A floor pedestal needs an upright that guides an M18 threaded stud and carries the 9 mm high nut on that stud, with up to 22,750 N coming down through the nut. It stands on a steel foot whose flat seat, 23.5 mm across, lies 2.5 mm above the slab and has a 10 mm drain hole in its middle. At mid-setting the stud's lower end is 85 mm above the slab and a collar on the stud faces down at 196.5 mm; the stud must move 25 mm both ways, and at least 25 mm of it has to stay guided. Yearly need: 800,000, for dry indoor use.

The length follows from the lowest setting. There the collar is at 171.5 mm; less 9 mm of nut and 2.5 mm of foot, that leaves 160 mm. At the highest setting the stud's end is at 110 mm and the tube's top at 162.5, so 52.5 mm stays guided.

I choose drawn S355 tube, 22 mm outside with a 1.8 mm wall. Its 18.4 mm bore gives the M18 stud 0.4 mm of play without machining. The section is 114 mm², so 22,750 N makes 199 MPa of 355. The outside also fits the flat seat, where the tube is welded.

It is sawn to length and deburred. Both ends are square, since the nut bears on one and the foot on the other. It is zinc plated after welding, and the open top and the foot's 10 mm hole let the baths run through.

The model, in FreeCAD:

```python
"""Tube. Z = 0 is its lower end, on the foot's seat 2.5 mm above the slab."""

import FreeCAD as App
import Part
from FreeCAD import Vector

TUBE_D, TUBE_L = 22, 160
TUBE_WALL = 1.8  # drawn tube, whose bore guides the stud

outer = Part.makeCylinder(TUBE_D / 2, TUBE_L)
bore = Part.makeCylinder(TUBE_D / 2 - TUBE_WALL, TUBE_L)

result = outer.cut(bore)
Part.show(result)
```
